On a mobile robot that works among people, this soft part covers the front edge and passes any touch on to a switch strip. It sits in a channel 5 mm deep, whose floor spans 30 to 66 mm above the ground and whose mouth narrows to 34.4; from the point midway between the drive wheels, that floor runs at y = ±385 from x = 349, round 160 mm radii about (361, ±225), and across the front on a 722 mm radius to x = 568. The strip, 14 high and 5 thick, lies on the channel's floor at mid-height and closes at 15 N; the robot then needs up to 14 mm to stop from 0.15 m/s. The part must stay between 25 and 72 mm above the ground and within 25 mm of the channel's floor, and 2,000 are needed yearly.

A light touch anywhere along the curve has to reach the strip, so I use one constant section of skinned foam, moulded to the shape of the channel.

The foot is 36 high at the back and 34.4 at the neck. It squeezes through the mouth and snaps in, so a worn bumper pulls out without tools. A groove 5 deep, 18 wide at its mouth and 16 at its floor, takes the strip with a little room.

The section is 25 deep, which is the limit, and 42 high, from 27 to 69 above the ground. That leaves 18 to 20 mm of foam in front of the strip. Such foam gives about two thirds of its thickness before it packs hard, here 12 to 13 mm, and the robot needs up to 14 after the strip has closed. A bumper 18 deep would give only 7 to 9, and press hard on a leg while the robot still moves. The greater depth makes the robot 820 wide across the bumper, 14 more than with the 18.

From 0.15 m/s even this bumper is 1 to 2 mm short, with nothing left for closing the strip. I therefore ask the designer of the drives to lower their safe speed limit from 0.15 m/s to 0.10, and the robot must not run among people until that is set. The stop then takes at most 14 x 0.10 / 0.15 = 9.3 mm, and the other 2.7 to 4 mm are for closing the strip. The contact force still has to be measured on a loaded robot. The upper face slopes back by 12 mm toward the top, and the ends stop at x = 349, where the channel does.

The part in CadQuery (millimetres):

```python
"""Front bumper."""

from math import asin, cos, degrees, radians, sin
import cadquery as cq

FRONT = 1
HALF_L, CORNER_X = (573, 577), (363, 355)
HALF_W, CORNER_R = 400, 175
CORNER_Y = HALF_W - CORNER_R
END_R = [((l - x) ** 2 + CORNER_Y**2 - CORNER_R**2) / (2 * (l - x - CORNER_R)) for l, x in zip(HALF_L, CORNER_X)]
END_ANGLE = [degrees(asin(CORNER_Y / (r - CORNER_R))) for r in END_R]
BUMPER_X, BUMPER_Z, BUMPER_DEPTH, BUMPER_INSET, BUMPER_BACK = 348, (27, 69), 25, -10, (-18, -6)  # so deep, the foam in front of the strip gives 12 to 13
RIBBON = (5, 14)
EDGE_RAIL_Z = (28, 68)
EDGE_RAIL_T = 2
DOVETAIL = (5, 0.8)


def polar(r, angle, x=0, y=0):
    return (x + r * cos(radians(angle)), y + r * sin(radians(angle)))


def plan(front, inset=0, back=0, start=-10):
    """One end of the body in plan, drawn in by inset and set back along x."""
    r, x = CORNER_R - inset, CORNER_X[front] - back
    corner = [polar(r, a, x, CORNER_Y) for a in (90, 60, END_ANGLE[front])]
    other = [(u, -v) for u, v in corner]
    return (
        cq.Workplane("XY")
        .moveTo(start, inset - HALF_W)
        .lineTo(*other[0])
        .threePointArc(other[1], other[2])
        .threePointArc((HALF_L[front] - inset - back, 0), corner[2])
        .threePointArc(corner[1], corner[0])
        .lineTo(start, HALF_W - inset)
        .wire()
    )


def bumper_path(front):
    return plan(front, BUMPER_INSET, BUMPER_BACK[front], BUMPER_X + 1)


def bumper_section():
    """The plane across the bumper's right end: x outward from its face, y up."""
    return cq.Plane(origin=(BUMPER_X + 1, BUMPER_INSET - HALF_W, 0), xDir=(0, -1, 0), normal=(-1, 0, 0))


front = FRONT

low, high = BUMPER_Z
mid, back, neck = (low + high) / 2, -BUMPER_DEPTH, DOVETAIL[0] - BUMPER_DEPTH
heel = EDGE_RAIL_Z[1] - EDGE_RAIL_T
foot = [(-12, high), (neck + 1, high), (neck, heel - DOVETAIL[1]), (back, heel), (back + 0.2, mid + 9), (back + RIBBON[0], mid + 8)]

result = (
    cq.Workplane(bumper_section())
    .polyline(foot + [(u, 2 * mid - z) for u, z in foot[::-1]])
    .threePointArc((-5.5, low + 1.5), (-4, low + 5))
    .threePointArc((-0.5, low + 12), (-2, mid - 2))
    .threePointArc((-0.7, mid), (0, mid + 3))  # nowhere past the limit
    .threePointArc((-3.5, high - 7), (-12, high))
    .close()
    .sweep(bumper_path(front), transition="transformed")
)
```
